Above the chamber of a pass box, clean air must be parted from return air all round a square air plenum. Design that partition; 300 a year.

Coordinates are from the box's middle, x across and y to the rear. The plenum, 436 square, passes through. The chamber's side walls end below the partition, their outer faces at x ±229.2. Two end frames stand at y ±258. On top stands a thin upright wall whose outer faces are at x ±239.2.

Four posts hang below at (±200, ±240), each with a spigot 7.8 in diameter and 2 long. Together they carry the filter and a perforated ceiling: 43 N of weight and up to 66 N of air pressure. A hose nipple with the same spigot sits at (-150, -238). The door locks pull on the end frames with up to 600 N, 101 below the partition, partly taken here: behind each lock a box, 200 wide and 30 deep, is welded to the end frame and to the partition's underside (x -15 to 185 at the front, -185 to 15 at the rear). No joint may leak.

Everything that meets this partition does so in one plane, so it stays a flat plate: 480 x 516, 2 thick, with a square window of 436.15 for the plenum.

The 516 fills the space between the end frames and ties them together. A lock's pull then runs along the plate, where it is stiffest. But it acts 101 lower, and so also tips the lock's box with up to 600 N x 0.101 m = 61 N·m. If the plate took all of that, the box's inner edge would draw it down with 61 / 0.030 = 2.02 kN over 200 mm, or 10.1 N/mm. That edge lies 10 from the plenum's wall and 30 from the end frame, which makes 10.1 x 10 x 30 / 40 = 76 N·mm per mm of width: 114 MPa in 2 mm sheet, against a yield of about 205. The 480 covers the chamber walls with 10.8 to spare on each side, and leaves 0.8 outside the upright wall for its seam.

What remains is a frame 22 wide at the sides and 40 at the ends. The posts stand in the wide strips, each loaded with only about 27 N. Five 8 mm holes take the 7.8 spigots, whose length equals the plate's thickness.

Stainless 304 welds airtight to its neighbours. The laser cuts outline, window and holes in one setting, so the posts are true to the plenum.

The part in OpenSCAD (millimetres):

```openscad
// Deck. Closes the clean side round the plenum.

$fn = 96;

DEPTH = 590;
PLATE = 2;
SEAM = 0.15;  // fitting gap at a welded edge
REBATE = 35;  // from the face back to the door's seat
FRAME_LAP = 5;  // the plate's lap past the chamber's width, on each side
CHAMBER_W = 470;
CHAMBER_D = DEPTH - 2 * (REBATE + PLATE);
HEPA_W = 450;
HEPA_RIM = 16;
PLENUM_W = HEPA_W - HEPA_RIM + PLATE;
FILTER_POSTS = [for (y = [-240, 240], x = [-200, 200]) [x, y]];
SPIGOT_D = 8;
DECK_TAP = [-150, -238];

linear_extrude(PLATE)
    difference() {
        square([CHAMBER_W + 2 * FRAME_LAP, CHAMBER_D], center = true);
        square(PLENUM_W + SEAM, center = true);
        for (p = concat(FILTER_POSTS, [DECK_TAP]))
            translate(p) circle(d = SPIGOT_D);
    }
```
